Every wheel pivot on a small driverless vehicle swings a few degrees on a greased steel pin of 19.92 mm, and needs a bearing at each end of its housing. The housing is bored 24 H7 and its ends are 30 to 36 mm in outside diameter, with chamfered edges; the shortest is 43 mm long and takes one bearing from each end, and the end thrust must be carried too. In the worst bump that pair sees 1.1 kN and a tilting moment of about 180 N m. Six go into each vehicle, 1200 a year.

Slow swinging through a few degrees under high edge load suits a plain bearing; balls would dent in one place. Over the 43 mm housing, 180 N m gives an edge pressure of about 6 x 180 000 / (20 x 43²) = 29 MPa, plus 1 MPa from the direct load. Greased phosphor bronze carries that at this speed.

Each bush is 20 mm long, so two nearly fill the shortest housing. The outside is 24.05 mm for a press fit. Pressing closes the 20 mm bore by up to 0.04 mm, which leaves 0.04 to 0.08 mm of play on the pin. A flange 30 mm across and 2 mm thick takes the thrust and is no wider than the slimmest housing.

It is turned from bar. Seat and bore are cut in one chucking, so they run true to each other, and 0.5 mm chamfers lead it into the housing and over the pin.

CAD program (build123d, mm):

```python
"""Pivot bush."""

from build123d import *

BUSH_D, BUSH_L, BUSH_FLANGE, BUSH_PRESS = 24, 20, (30, 2), 0.05
JOURNAL_D = 20


def turned(profile):
    """Revolves a profile of (radius, z) about Z."""
    with BuildPart(mode=Mode.PRIVATE) as part:
        with BuildSketch(Plane.XZ):
            Polygon(*profile, align=None)
        revolve(axis=Axis.Z)
    return part.part


r, b, (d, t) = (BUSH_D + BUSH_PRESS) / 2, JOURNAL_D / 2, BUSH_FLANGE
with BuildPart() as part:
    add(turned([(b, 0.5 - BUSH_L), (b + 0.5, -BUSH_L), (r - 0.5, -BUSH_L), (r, 0.5 - BUSH_L), (r, 0), (d / 2, 0), (d / 2, t), (b + 0.5, t), (b, t - 0.5)]))

result = part.part
```
